Two half shells of 2 mm sheet form a round drum over a robot's moving cables. Where they meet there is a gap of about 3 mm. This part joins them behind that gap and keeps them flush.

Measured from the drum's axis, the underside of the robot's foot, and the middle of the gap (0°):

- Shell inside radius: 266 mm; shell top: 447 mm high.
- Each shell has 8 mm holes for M6 screws at 10° and 50° from the gap, at heights of 363 and 413 mm.
- Moving cables run out to a radius of 260 mm. Nothing may touch them.
- Once the drum is closed, only its outside can be reached.
- Load: a person leaning on the drum. Dust and splashes.

Two per robot, 1,600 a year.

Only 6 mm lies between shell and cables, and no hand can hold a nut there. The joint is therefore a strip with its own threads: S235, 4 mm thick, cut by laser and rolled to an outside radius of 266 mm so that it lies against the shells. Its inner face is at 262 mm, 2 mm clear of the cables.

Four millimetres give an M6 thread four turns, enough for a cover. A 6 mm screw through 2 mm of shell and 4 mm of strap ends flush inside, so no tip can rub a cable.

The strip spans 108°, which puts its ends 4°, about 18 mm, beyond the last screws. It is 80 mm high, with 15 mm above and below the two rows. Long overlap on both sides of the gap makes the shells follow one curve. The eight threads are tapped in a jig, and powder coat protects the steel.

The model, in CadQuery:

```python
"""Drum strap."""

import math
import cadquery as cq

DRUM_R = 268
DRUM_T = 2
DRUM_SCREW_ANGLES = (-80, -40, 40, 80)
STRAP_ANGLE = 108
STRAP_T = 4
STRAP_Z = (348, 428)
STRAP_ROWS = (363, 413)
STRAP_THREAD = 6


def polar(r, angle):
    return r * math.cos(math.radians(angle)), r * math.sin(math.radians(angle))


def sector(outer, t, angle, z0, z1):
    inner = outer - t
    return (
        cq.Workplane("XY", origin=(0, 0, z0))
        .moveTo(*polar(inner, -angle / 2))
        .threePointArc((inner, 0), polar(inner, angle / 2))
        .lineTo(*polar(outer, angle / 2))
        .threePointArc((outer, 0), polar(outer, -angle / 2))
        .close()
        .extrude(z1 - z0)
    )


def make_drum_strap():
    """Ties the drum's halves together behind a seam."""
    outer = DRUM_R - DRUM_T
    strap = sector(outer, STRAP_T, STRAP_ANGLE, *STRAP_Z)
    for a in DRUM_SCREW_ANGLES:
        way = (*polar(1, a - math.copysign(90, a)), 0)
        holes = (
            cq.Workplane(cq.Plane(origin=(0, 0, 0), xDir=(0, 0, 1), normal=way))
            .workplane(offset=outer - STRAP_T - 0.5)
            .pushPoints([(z, 0) for z in STRAP_ROWS])
            .circle(STRAP_THREAD / 2)
            .extrude(STRAP_T + 1)
        )
        strap = strap.cut(holes)
    return strap


result = make_drum_strap()
```
